Each shoulder strap of a back exoskeleton ends in a buckle that adjusts the strap below it. This piece ties the buckle to the padded strap.

- Buckle: made for 25 mm webbing, with a fixed round bar of 4 mm. The bar's middle lies 3.5 mm above the strap's face.
- Padded strap: nylon face, 1.5 mm thick, that can be sewn. About 100 mm of its length, up from the bar, is free.
- The buckle must be able to tilt on its bar as the lower strap is tightened.
- Load: about 40 N along the strap in a deep squat, and hard tugs by hand when fitting.
- It must not loosen or slip; nothing here is adjusted.
- Outdoors, -20 to 50 °C.
- 4,000 a year.

A sewn eye lets the buckle tilt and can't slip. The webbing is polyester, 25 mm wide to fill the buckle and 1.5 mm thick so that it turns easily round a 4 mm bar.

The strip is cut about 141 mm long. One end goes round the bar and back onto itself for some 33 mm, which leaves room for two rows of bar tacks close behind the buckle. The other part runs 99 mm up the padded strap. That length spreads the pull along the nylon face, with room for a crossed box stitch near its far end, well away from the tacks.

The short end lies on top of the long one, so the face against the strap is a single flat ply.

It is hot-cut square at both ends, which keeps the weave from fraying. The same piece serves left and right.

CAD program (FreeCAD, mm):

```python
"""Ladder webbing."""

import math
import FreeCAD as App
import Part
from FreeCAD import Vector

WEB_T, WEB_WIDE, SEAM_GAP = 1.5, 25, 0.1
WEB = (-WEB_T / 2, WEB_T / 2)
BUCKLE_BAR_D = 4
BUCKLE_BAR_PITCH = 11
EASE_R = 6
LADDER_WEB_L = 99
CHEST_LAP = 22


def tangent(roll, next_roll):
    """Heading of the run from one roll (x, z, radius) to the next."""
    x, z, r = (b - a for a, b in zip(roll, next_roll))
    run = math.sqrt(x * x + z * z - r * r)
    return math.degrees(math.atan2(z, x) - math.atan2(r, run))


def sin(angle):
    return math.sin(math.radians(angle))


def cos(angle):
    return math.cos(math.radians(angle))


def touch(roll, heading, h):
    """The point at h off the middle of the cloth where it lies on a roll with that heading."""
    x, z, r = roll
    return Vector(x - (h - r) * sin(heading), -WEB_WIDE / 2, z + (h - r) * cos(heading))


# Webbing round a bar at the origin. Both ends run along x: the standing part below, the tail drawn down onto it.
tail = CHEST_LAP + BUCKLE_BAR_PITCH
ply, wrap_r = WEB_T + SEAM_GAP, (BUCKLE_BAR_D + WEB_T) / 2
level = ply - wrap_r
ease = (BUCKLE_BAR_PITCH, level + EASE_R, -EASE_R)
wrap = (0, 0, wrap_r)
slope = tangent(ease, wrap) % 360


def face_line(h):
    """The edges of one face of the cloth, from the tail's end to the standing end, and its two end points."""
    a, b, c = (touch(ease, heading, h) for heading in (180, (180 + slope) / 2, slope))
    d, e, f = (touch(wrap, heading, h) for heading in (slope, (slope + 360) / 2, 360))
    start = Vector(tail, a.y, a.z)
    end = Vector(LADDER_WEB_L, f.y, f.z)
    edges = [
        Part.LineSegment(start, a).toShape(),
        Part.Arc(a, b, c).toShape(),
        Part.LineSegment(c, d).toShape(),
        Part.Arc(d, e, f).toShape(),
        Part.LineSegment(f, end).toShape(),
    ]
    return edges, start, end


low, low_start, low_end = face_line(WEB[0])
high, high_start, high_end = face_line(WEB[1])
outline = Part.Wire(
    low
    + [Part.LineSegment(low_end, high_end).toShape()]
    + high[::-1]
    + [Part.LineSegment(high_start, low_start).toShape()]
)

result = Part.Face(outline).extrude(Vector(0, WEB_WIDE, 0))
Part.show(result)
```
